- Closes the underside of a robot arm's base, over the wire coil and the plugs of the supply.
- It lies in a round recess, 110.6 mm across and 4.5 mm deep, in the base's mounting face.
- The recess's floor, a ledge round an opening 88 mm across, has four M3 threads, 7 mm deep, on a 100 mm circle at 90° steps.
- Nothing, screw heads included, may stand out of the mounting face, because the base is bolted flat to a bench plate.
- It carries no load. A technician takes it off to reach the plugs.
- Dust and splashes must stay out (IP54); sealant may be used.
- 2,000 a year.

With no load to carry, a flat disc is enough, and the depth of the recess decides its thickness. I use 2 mm aluminium sheet, which is a stock thickness. An M3 button head adds 1.65 mm, so disc and heads take 3.65 of the 4.5 mm and stay 0.85 mm inside the mounting face.

The disc is 110 mm across, 0.3 mm smaller than the recess all round, so it drops in freely and sealant closes the joint. Four 3.4 mm holes match the threads and leave 3.3 mm of metal to the rim. Laser cutting makes outline and holes in one step without a tool, and there is nothing to bend. Two more holes, cut at 2.5 mm, are then tapped M3. 5052 is a common sheet alloy that anodises to match the base.

These two threads are for taking the cover off: the sealant holds it down, the 0.3 mm gap admits no lever, and there is nothing to grip. They go right through it, opposite each other on the 100 mm circle and midway between holes. Two of its own M3 x 8 screws, turned into them, press it off the ledge. They reach 6 mm beyond the disc, which lifts it clear of the 4.5 mm recess. The sealant must run on the ledge between the opening and all six holes, where it has a track 4.3 mm wide; so nothing that comes through a hole gets further, and the threads stay clean.

CAD program (FreeCAD, mm):

```python
"""Base cover. z = 0 is its outer face, which lies inside the mounting face; z points into the base."""

import math

import FreeCAD as App
import Part
from FreeCAD import Vector

CLEAR = {2: 2.4, 2.5: 2.9, 3: 3.4, 4: 4.5}
COVER_R = 55
COVER = 2
COVER_CIRCLE = 50


def at(radius, angle, z=0):
    """A place on a circle."""
    a = math.radians(angle)
    return Vector(radius * math.cos(a), radius * math.sin(a), z)


def around(radius, count, z=0, first=0):
    return [at(radius, first + 360 * k / count, z) for k in range(count)]


def drilled(shape, places, d, depth):
    """Cuts a hole at each place, up along z."""
    return shape.cut([Part.makeCylinder(d / 2, depth, place) for place in places])


def cover_screws(z):
    return around(COVER_CIRCLE, 4, z, 45)


def jacking_threads(z):
    """Two cover screws, turned into these, press the cover off its sealant."""
    return around(COVER_CIRCLE, 2, z, 90)


cover = Part.makeCylinder(COVER_R, COVER)
cover = drilled(cover, cover_screws(0), CLEAR[3], COVER)
cover = drilled(cover, jacking_threads(0), 3, COVER)  # M3, drawn at the thread's outside diameter; cut at 2.5 and tapped

result = cover
Part.show(result)
```
